- Holds down a starter battery in a tracked machine that jolts and tips. It also carries the battery's isolator switch.
- Datum: the middle of the battery's underside, on a steel deck.
- Battery: 278 long, 175 wide, 190 high, 19 kg. A rubber pad on top, 36 mm wide, is 4 mm thick when squeezed.
- Poles and fuses: 105 mm from the middle along the length and 55 mm to one side. Live metal comes within 43 mm of the long centre line.
- Deck: M10 threads on the long centre line, 160 mm each way.
- Switch bracket: a foot 40 × 6 mm, standing on top 56 mm from the middle, on the side away from the poles.
- Load: 4 g in any direction, 745 N.
- Acid mist and damp; 40 a year.

Two things must be stopped: the battery lifting and the battery sliding sideways. A cross-shaped blank, laser-cut from 3 mm S235 and bent, does the first in one piece; the second also takes stops on the deck.

The long band, 40 mm wide, runs over the battery and down both ends with 1 mm of room, then turns out into feet with 11 mm holes. The short band crosses the top and drops 30 mm down each side, which keeps the battery's top in line with the strap; stops on the deck must hold its foot. It also gives the switch bracket a place to be welded.

Both bands keep to the middle, so the nearest live metal is 23 mm away. The top sits 194 mm above the deck, which squeezes the pad to its 4 mm when the bolts are tight.

If the battery tries to lift, each foot takes 373 N about 18 mm from its bend. That's some 115 MPa, half of yield.

Sideways, the strap alone falls short. Its feet yield at about 760 N each, so it can press the battery down with 1500 N at most. With the battery's own 186 N and a friction coefficient of 0.3, that holds some 510 N of the 745 N, and the rest would twist the feet, which have one bolt each. So the deck's designer is asked for four upright corner angles in S235, 30 × 30 × 4 mm and 25 mm high, welded on round the battery's foot with 1 mm of room. The deck has none yet, and must get them before the strap is made. They stand at the corners because the deck ends flush with the battery on the poles' side: there one leg of each hangs 5 mm past the edge, and the leg at the battery's end carries the weld. Two angles share the 745 N, and even at the tip of a leg, 26 mm from its root, 373 N makes some 145 MPa, under two thirds of yield. The strap's ends come down between the angles with 42 mm to spare on each side. The strap then only keeps the battery from tipping, with about 620 N, which is less than when it lifts.

The part in CadQuery (millimetres):

```python
"""Battery strap."""

import cadquery as cq

CLEAR = {3: 3.4, 4: 4.5, 5: 5.5, 6: 7, 8: 9, 10: 11, 12: 13.5, 16: 17.5}  # ISO 273
BEND_R = {1: 2, 2: 3, 3: 4, 6: 14, 8: 18, 10: 24}  # inside radius for each thickness
SHEET = 3
SQUEEZED = 0.8  # of a flat rubber's thickness
BAY_BOLTS = [(333, y) for y in (478, 798)]  # x, y on the deck
BATTERY_SIZE = (175, 278, 190)

BATTERY_Y = (BAY_BOLTS[0][1] + BAY_BOLTS[1][1]) / 2
BATTERY_PAD = 5

side, half, top = BATTERY_SIZE[0] / 2 + 1, BATTERY_SIZE[1] / 2 + 1, BATTERY_SIZE[2] + SQUEEZED * BATTERY_PAD
inside, outside = BEND_R[SHEET], BEND_R[SHEET] + SHEET

# the long strip, over the battery and down to a foot at each end
strap = (
    cq.Workplane("YZ")
    .polyline([
        (-half - 40, 0), (-half, 0), (-half, top), (half, top), (half, 0), (half + 40, 0),
        (half + 40, SHEET), (half + SHEET, SHEET), (half + SHEET, top + SHEET),
        (-half - SHEET, top + SHEET), (-half - SHEET, SHEET), (-half - 40, SHEET),
    ])
    .close()
    .extrude(20, both=True)
)
strap = (
    strap.edges("|X")
    .edges(cq.selectors.BoxSelector((-1, -half - 10, SHEET - 1), (1, half + 10, top + 1)))
    .fillet(inside)
)
strap = (
    strap.edges("|X")
    .edges("<Z or >Z")
    .edges(cq.selectors.BoxSelector((-1, -half - 10, -1), (1, half + 10, top + SHEET + 1)))
    .fillet(outside)
)

# the cross strip, with a lip down each side
cross = (
    cq.Workplane("XZ")
    .polyline([
        (-side, top - 30), (-side, top), (side, top), (side, top - 30),
        (side + SHEET, top - 30), (side + SHEET, top + SHEET),
        (-side - SHEET, top + SHEET), (-side - SHEET, top - 30),
    ])
    .close()
    .extrude(20, both=True)
    .edges("|Y").edges(">>Z[-2]").fillet(inside)
    .edges("|Y").edges(">Z").fillet(outside)
)

bolts = (
    cq.Workplane("XY")
    .pushPoints([(0, y - BATTERY_Y) for x, y in BAY_BOLTS])
    .circle(CLEAR[10] / 2)
    .extrude(SHEET)
)

result = strap.union(cross).cut(bolts)
```
